Shielding gas and a 4.5 mm wire liner cross a joint that tilts when a welding torch is hit. This part bridges the joint and keeps the gas in. Heights start at the floor of a 16 mm recess in the fixed flange.
- Below the floor the flange has a 12 mm bore, 5.5 mm deep.
- A fixed insulator with a 12.4 mm hole ends at height 1.6 and can hold the part down.
- Next come a spring, 12.8 mm inside, and a sliding guide with a 12.4 mm hole.
- The moving shaft has a 12 mm bore from height 36.1 to 49.5. Its pivot is at 43.5. It tilts 7° and can retreat 3.5 mm.
- Gas: 15 l/min at 2 bar, with at least 15 mm² free round the liner.
- Flange and shaft are live.
- Yearly need: 1,000.

PTFE slides on the moving shaft, insulates, and bends a little when tilt and retreat come together. I turn it from rod and drill it from both ends.

The 6.5 mm bore leaves 17 mm² round the liner. A 15 mm collar, 1.5 mm high, sits on the recess floor under the insulator. Below it an 11.9 mm tail locates in the flange.

Each end has a groove for an O-ring of 1.5 mm cord. It is 1.2 mm deep in the 12 mm bore, which squeezes the cord by 20 %. The front groove is at height 42, only 1.5 mm behind the pivot, so tilting hardly moves the seal sideways.

The head is 11.4 mm across and only 5 mm long, to let the shaft tilt round it. Behind it the tube drops to 9.6 mm. The shaft's rear edge swings 7.4 × sin 7° = 0.9 mm there, and the gap is at least 1.2.

The model, in build123d:

```python
"""Gas tube."""

from build123d import *

PASSAGE_D = 6.5  # from end to end: a wire liner of 4.5, and 17 mm2 round it for the gas
GAS_BORE = 12
GROOVE_W = 2
GROOVE_DEPTH = 1.2
TUBE_LAND, TUBE_TAIL_D, TUBE_COLLAR_D, TUBE_COLLAR_H = 11.4, 11.9, 15, 1.5
TUBE_D = GAS_BORE - 2 * GROOVE_DEPTH
TUBE_TAIL, TUBE_L, TUBE_HEAD = 5.2, 44.5, 5
TUBE_SEALS = (-2.7, TUBE_L - TUBE_HEAD / 2)  # the front one lies near the pivot, so that the shaft can tilt on it
TUBE_OUTSIDE = [(TUBE_TAIL_D, -TUBE_TAIL, 0.4), (TUBE_TAIL_D, 0), (TUBE_COLLAR_D, 0), (TUBE_COLLAR_D, TUBE_COLLAR_H), (TUBE_D, TUBE_COLLAR_H),
                (TUBE_D, TUBE_L - TUBE_HEAD), (TUBE_LAND, TUBE_L - TUBE_HEAD), (TUBE_LAND, TUBE_L, 0.4)]
TUBE_INSIDE = [(PASSAGE_D, -TUBE_TAIL, 0.7), (PASSAGE_D, TUBE_L, 0.5)]


def half_section(outside, inside):
    """The section of a round piece, from its two outlines."""
    corners = outside + inside[::-1]
    with BuildSketch(Plane.XZ) as section:
        with BuildLine():
            Polyline(*[(d / 2, z) for d, z, *_ in corners], close=True)
        make_face()
        for d, z, *edge in corners:
            if edge:
                corner = section.vertices().sort_by_distance((d / 2, z, 0))[0]
                chamfer(corner, edge[0]) if edge[0] > 0 else fillet(corner, -edge[0])
    return section.sketch


def groove(diameter, z):
    """The section of an O-ring groove in that diameter, centred at z."""
    low, high = z - GROOVE_W / 2, z + GROOVE_W / 2
    return half_section([(diameter + 1, low), (diameter + 1, high)], [(diameter - 2 * GROOVE_DEPTH, low), (diameter - 2 * GROOVE_DEPTH, high)])


with BuildPart() as tube:
    revolve(half_section(TUBE_OUTSIDE, TUBE_INSIDE), Axis.Z)
    for z in TUBE_SEALS:
        revolve(groove(GAS_BORE, z), Axis.Z, mode=Mode.SUBTRACT)

result = tube.part
```
